Ring round the button of a cat toy ball. It glows from LEDs on the board below and holds the button cap. Datum: ball centre, Z outward, ball radius 21.5 mm.
- Cap: radius 10, seated at z 17.3. Four lugs reach radius 10.6, z 16.4 to 17.4, 28° wide, at 18, 162, 225, 315°. Opened by a nail at −Y.
- Cap's link: 7 × 1.8 mm at y 8.1, with a slot 2 mm wide, z 8.7 to 17.3; pull 50 N. A blade 7.2 × 1.7 mm at y 6.25 rises behind it to z 17.3.
- Shell: bore radius 12.6, top face z 14.7 out to radius 13.6; notch 2.2 mm wide at 0°.
- Soft cover: ends at radius 14.5, its lip tucked in to 13.6.
- Board top z 12.8, clamped here by three 1.7 mm screws at radius 10.5, at 52, 128, 270°, tips at z 16.3.
- Plunger 2.5 mm on the axis; socket 8.9 × 3.3 mm at y −6.
- 300,000 a year; no side actions.

Light, screws and a 50 N pull meet in this piece, which points to translucent PC, injection moulded.

The face follows the ball's sphere from radius 10 to 14.5. A spigot of radius 12.5 centres it in the shell, and a 2 mm key sets its angle. The outer edge overhangs the shell by 0.9 mm to trap the soft cover's lip.

The cap's link drops through a keyhole in the 1.1 mm floor and is pushed outward onto a tongue, 1.7 × 2.3 mm. The load acts 1.05 mm from the tongue's root: 50 × 1.05 / 1.3 = 40 MPa, within PC's strength. The blade then fills the keyhole's inner half.

The lips for the lugs need no side action, because pockets open the floor below them and the core reaches through. Three bosses have 1.45 mm pilots, 0.85 of the screw, and the screws reach 3.5 mm into them. A scoop at −Y bares the top 0.9 mm of the silicone cap's side, for a nail to dig into.

The part in CadQuery (millimetres):

```python
"""Light ring."""

import math
import cadquery as cq

BALL_R = 21.5
DRAFT = 1
LEAD_IN = 0.3
CLEAR, CATCH_PLAY = 0.1, 0.2  # between mouldings that locate each other, and from the recess's floor down to the tongue
ROOT, CORNER = 0.25, 0.5  # rounds at the roots of ribs and posts, and inside walls
CAP_R = 10
CAP_RIM = 1.2
TETHER_Y = 8.1
TETHER_THICK = 1.8
LUG_ANGLES, LUG_ARC, LUG_PROUD, LUG_Z, LUG_HEIGHT = (18, 162, 225, 315), 28, 0.6, 16.4, 1
RING_R = 14.5
LIP_R, RING_LAND = 13.6, 0.5  # the skin's lip tucks under the ring's edge
FLOOR_Z, CEILING_Z = 17.3, 16.2  # floor of the recess under the cap
SPIGOT_WALL, SPIGOT_Z, SPIGOT_KEY_WIDTH, SPIGOT_KEY_PROUD = 1.1, 13.8, 2, 0.6
NOTCH_R, NOTCH_Y, NOTCH_Z = 6, -9.3, 18.1  # scoop for a finger nail
PLUNGER_HOLE, USB_HOLE = 3.2, (9.3, 3.6)
TONGUE_WIDTH, TONGUE_Z = 1.7, 14.8  # stands through the tether's link
BOSS_D, PILOT_D, PILOT_DEPTH = 3.6, 1.45, 4  # the pilot is 0.85 of the screw, as PC needs
SHELL_R = 20
NECK_R = 12.6
SCREW_R = 10.5
SCREW_ANGLES = (52, 128, 270)
BLADE_Y = 6.25
BLADE = (7.2, 1.7)
BOARD_THICK = 0.8
BOARD_Z = 12
USB_Y = -6


def leg(radius, other):
    """The second coordinate of a point on a circle."""
    return math.sqrt(radius**2 - other**2)


def polar(radius, angle):
    return radius * math.cos(math.radians(angle)), radius * math.sin(math.radians(angle))


def lean(height, angle=DRAFT):
    return height * math.tan(math.radians(angle))


RING_Z = leg(BALL_R, RING_R)
CAP_Z = leg(BALL_R, CAP_R)
LIP_Z = leg(SHELL_R, LIP_R)
BOARD_TOP = BOARD_Z + BOARD_THICK
KEYHOLE_Y = BLADE_Y - BLADE[1] / 2 - CLEAR
KEYHOLE_WIDTH = BLADE[0] + 2 * CLEAR
SCREWS = [polar(SCREW_R, angle) for angle in SCREW_ANGLES]


def lug_pocket():
    """Opens the recess's corner from below, and leaves a lip for one of the cap's lugs."""
    arc = LUG_ARC + 2 * math.degrees(LEAD_IN / CAP_R)
    right, top = CAP_R + LUG_PROUD + CLEAR, LUG_Z + LUG_HEIGHT + CLEAR
    left = right - (LUG_PROUD + CAP_RIM + 2 * CLEAR)
    bottom = top - (LUG_Z + LUG_HEIGHT - CEILING_Z + CORNER)
    return (
        cq.Workplane("XZ")
        .polyline([(left, bottom), (right, bottom), (right, top), (left, top)])
        .close()
        .revolve(arc, (0, 0, 0), (0, 1, 0))
        .rotate((0, 0, 0), (0, 0, 1), -arc / 2)
    )


def keyhole():
    """The tether drops through its inner half and is pushed outward onto the tongue; the frame's blade then fills that half."""
    return (
        cq.Workplane(origin=(0, KEYHOLE_Y, CEILING_Z))
        .box(
            KEYHOLE_WIDTH,
            TETHER_Y + TETHER_THICK / 2 + 1.5 * CLEAR - KEYHOLE_Y,
            FLOOR_Z - CEILING_Z + ROOT,
            centered=(True, False, False),
        )
        .edges("|Z")
        .fillet(LEAD_IN)
    )


outer, inner = NECK_R - CLEAR, NECK_R - CLEAR - SPIGOT_WALL
tongue_y = TETHER_Y - TETHER_THICK / 2
tongue = (
    cq.Workplane(origin=(0, tongue_y, TONGUE_Z))
    .box(
        TONGUE_WIDTH,
        inner + SPIGOT_WALL / 2 - tongue_y,
        FLOOR_Z - CATCH_PLAY - TONGUE_Z,
        centered=(True, False, False),
    )
    .edges("|Y")
    .fillet(CORNER)
)

middle = (CAP_R + RING_R) / 2
ring = (
    cq.Workplane("XZ")
    .moveTo(CAP_R, CAP_Z)
    .threePointArc((middle, leg(BALL_R, middle)), (RING_R, RING_Z))
    .lineTo(RING_R, RING_Z - RING_LAND)
    .lineTo(LIP_R, LIP_Z)
    .lineTo(outer + ROOT, LIP_Z)
    .tangentArcPoint((-ROOT, -ROOT))
    .lineTo(outer, SPIGOT_Z + LEAD_IN)
    .lineTo(outer - LEAD_IN, SPIGOT_Z)
    .lineTo(inner + lean(CEILING_Z - SPIGOT_Z), SPIGOT_Z)
    .lineTo(inner, CEILING_Z)
    .lineTo(0, CEILING_Z)
    .lineTo(0, FLOOR_Z)
    .lineTo(CAP_R - ROOT, FLOOR_Z)
    .tangentArcPoint((ROOT, ROOT))
    .close()
    .revolve(360, (0, 0, 0), (0, 1, 0))
)
ring = ring.cut(cq.Workplane(origin=(0, NOTCH_Y, NOTCH_Z + NOTCH_R)).sphere(NOTCH_R, direct=(1, 0, 0)))

# Key, screw bosses and openings
key = cq.Workplane(origin=(outer, 0, SPIGOT_Z)).box(
    2 * SPIGOT_KEY_PROUD, SPIGOT_KEY_WIDTH, LIP_Z - SPIGOT_Z, centered=(True, True, False)
)
boss = cq.Solid.makeCone(BOSS_D / 2, BOSS_D / 2 + lean(PILOT_DEPTH), PILOT_DEPTH)
lead_in = cq.Solid.makeCone(PILOT_D / 2 + LEAD_IN, PILOT_D / 2, LEAD_IN)
screws = cq.Workplane(origin=(0, 0, BOARD_TOP)).pushPoints(SCREWS)
ring = (
    ring.union(key)
    .union(screws.eachpoint(lambda place: boss.moved(place), True))
    .cut(screws.circle(PILOT_D / 2).extrude(PILOT_DEPTH))
    .cut(screws.eachpoint(lambda place: lead_in.moved(place), True))
)
ring = ring.edges(
    cq.selectors.BoxSelector((-RING_R, -RING_R, CEILING_Z - 0.01), (RING_R, RING_R, CEILING_Z + 0.01))
).fillet(ROOT)

openings = (
    cq.Workplane(origin=(0, 0, CEILING_Z))
    .circle(PLUNGER_HOLE / 2)
    .moveTo(0, USB_Y)
    .slot2D(*USB_HOLE)
    .extrude(FLOOR_Z - CEILING_Z)
)
ring = (
    ring.cut(openings)
    .edges(
        cq.selectors.BoxSelector(
            (-USB_HOLE[0], USB_Y - USB_HOLE[1], CEILING_Z - 0.1),
            (USB_HOLE[0], PLUNGER_HOLE, CEILING_Z + 0.1),
            boundingbox=True,
        )
    )
    .chamfer(LEAD_IN)
)
ring = ring.cut(keyhole()).union(tongue)
for angle in LUG_ANGLES:
    ring = ring.cut(lug_pocket().rotate((0, 0, 0), (0, 0, 1), angle))

result = ring
```
